- Job: close the top of a welded truck that runs on a floor rail and carries one end of a cutting gantry. It covers one end and the wheel in it, from the nose up to the seat for the beam.
- Datum: the truck's middle, at floor level; y along the rail, z up.
- Two upright side plates, 10 mm thick, stand 180 mm apart inside. Their top edge runs from y 698, z 385 level to y 425, then in a straight slope up to y 245, z 606. The inner corner has a 12 mm radius.
- An upright end plate closes the nose, with its outer face at y 698. A flat 2 mm cover is screwed against that face and reaches up to z 385.
- The beam's seat plate starts at y 245, with its underside at z 606.
- The truck carries about 510 kg and is pushed along the rail with 3.2 kN. The side plates take the weight but must stay square to each other.
- Scale dust and hot spatter fall on it.
- 120 a year.

The sides need a tie along their whole top edge, and the wheel inside needs a roof. One bent strip does both. Two flat plates would put a weld across the inner corner, where dust collects.

I laser-cut it from 8 mm S235, close enough to the 10 mm sides for sound fillet welds, and bend it once. It is 180 mm wide, to drop between the sides. The level part is 273 mm long and the slope 285 mm, rising at 51 degrees. The bend has a 12 mm radius on its upper, hollow side, so its top follows the sides' edge all the way.

The level end runs out to y 698 and lies over the end plate's top edge, which gives a seam that can be reached from outside. The nose's cover lies flat over this seam, so the bead must be ground flush before the cover goes on. The upper end stops at the seat plate's lower edge. There are no holes, so nothing falls through onto the wheel.

The part in FreeCAD (millimetres):

```python
"""Truck deck."""

import FreeCAD as App
import Part
from FreeCAD import Vector

TRUCK_W, TRUCK_HALF, SIDE_T, DECK_T, COVER_T = 200, 700, 10, 8, 2
NOSE_Z = 385
PAD_Z = 606
PEDESTAL_FOOT = 425
PEDESTAL_TOP = 245
TRUCK_IN, NOSE_Y = TRUCK_W / 2 - SIDE_T, TRUCK_HALF - COVER_T


def prism(half_width, corners):
    """Extrudes corners given in (y, z) to both sides of X = 0; a third number is the radius of that corner."""
    points = [Vector(-half_width, y, z) for y, z, radius in corners]
    solid = Part.Face(Part.makePolygon(points + points[:1])).extrude(Vector(2 * half_width, 0, 0))
    for y, z, radius in corners:
        if radius:
            edges = [e for e in solid.Edges if (e.CenterOfMass - Vector(0, y, z)).Length < 1e-3]
            solid = solid.makeFillet(radius, edges)
    return solid


def fold(path, thickness, radius):
    """The section of a folded sheet that lies to the left of the path, with its inside bend radius."""
    points = [Vector(p[0], p[1], 0) for p in path]
    ways = [(b - a).normalize() for a, b in zip(points, points[1:])]
    near, far = [], []
    for p, a, b in zip(points, ways[:1] + ways, ways + ways[-1:]):
        q = p + Vector(-a.y - b.y, a.x + b.x, 0) * (thickness / (1 + a.dot(b)))
        turn = a.cross(b).z
        bent = abs(turn) > 1e-6
        near.append((p.x, p.y, bent * (radius + thickness * (turn > 0))))
        far.append((q.x, q.y, bent * (radius + thickness * (turn < 0))))
    return near + far[::-1]


def deck():
    return prism(TRUCK_IN, fold([(NOSE_Y, NOSE_Z), (PEDESTAL_FOOT, NOSE_Z), (PEDESTAL_TOP, PAD_Z)], DECK_T, 12))


result = deck()
Part.show(result)
```
